A wing or canard half slides onto a drone's body along a spar, which leaves it free to twist and to slide off again. This part stops both.
- It stands out from the body's side wall, parallel to the spar and 83 to 91 mm behind it. Datum: the wall's inner face. The wall is plywood, 4.5 mm thick, and can be reached from inside during the build.
- The panel's root rib follows directly, 3 mm thick, then a socket in the panel that ends 37.5 mm from the datum.
- An M4 thumb screw comes up from below, 27.5 mm from the datum, and holds the panel on.
- Load: about 100 N across it, at 25 m/s with the control surface at full deflection.
- The panel goes on and off by hand many times, in rain and dirt.
- Four per aircraft, 800 a year.

If the 100 N acts in the middle of the socket, 18 mm outside the wall, the pin sees 1.8 N m. A diameter of 8 mm has 50 mm³, so the stress is 36 MPa and 6061-T6 is ample. The diameter is really set by the cross thread: an M4 hole leaves 2 mm of metal on each side, which a 6 mm pin would halve.

It is a plain turned part with one cross hole, drilled and tapped right through at 27.5 mm. The screw thus threads into metal, and the printed or wooden parts around it only locate.

A flange of 14 x 2 mm bears on the wall's inner face. It keeps the pin from being pulled out with the panel and gives the glue a larger area. The pin ends 36.5 mm from the flange, 1 mm short of the socket's end, with a 1.5 mm chamfer to find the hole.

The tapped hole must point down, so a panel is held on, with its screw in, while the pin's glue sets.

CAD program (CadQuery, mm):

```python
"""Root pin. Bonded through the side from within, with its panel on and the thumb screw in, which clocks it; z runs outboard from the flange."""

import cadquery as cq

PLY = 3
SKIN_PLY = 1.5
HALF_WIDTH = 227
INSIDE = HALF_WIDTH - SKIN_PLY
PIN_D = 8
PIN_FLANGE = (14, 2)
PIN_TIP = 1.5
PIN_FROM, PIN_TO, PANEL_SCREW_Y = INSIDE - PLY, 259, 250

r, length, (flange_d, flange_t) = PIN_D / 2, PIN_TO - PIN_FROM, PIN_FLANGE

flange = cq.Workplane("XY").circle(flange_d / 2).extrude(-flange_t)
screw_hole = (
    cq.Workplane("XZ", origin=(0, 0, PANEL_SCREW_Y - PIN_FROM))
    .circle(2)
    .extrude(PIN_D, both=True)
)
pin = (
    cq.Workplane("XY")
    .circle(r)
    .extrude(length)
    .faces(">Z")
    .edges()
    .chamfer(PIN_TIP)
    .union(flange)
    .cut(screw_hole)
)

result = pin
```
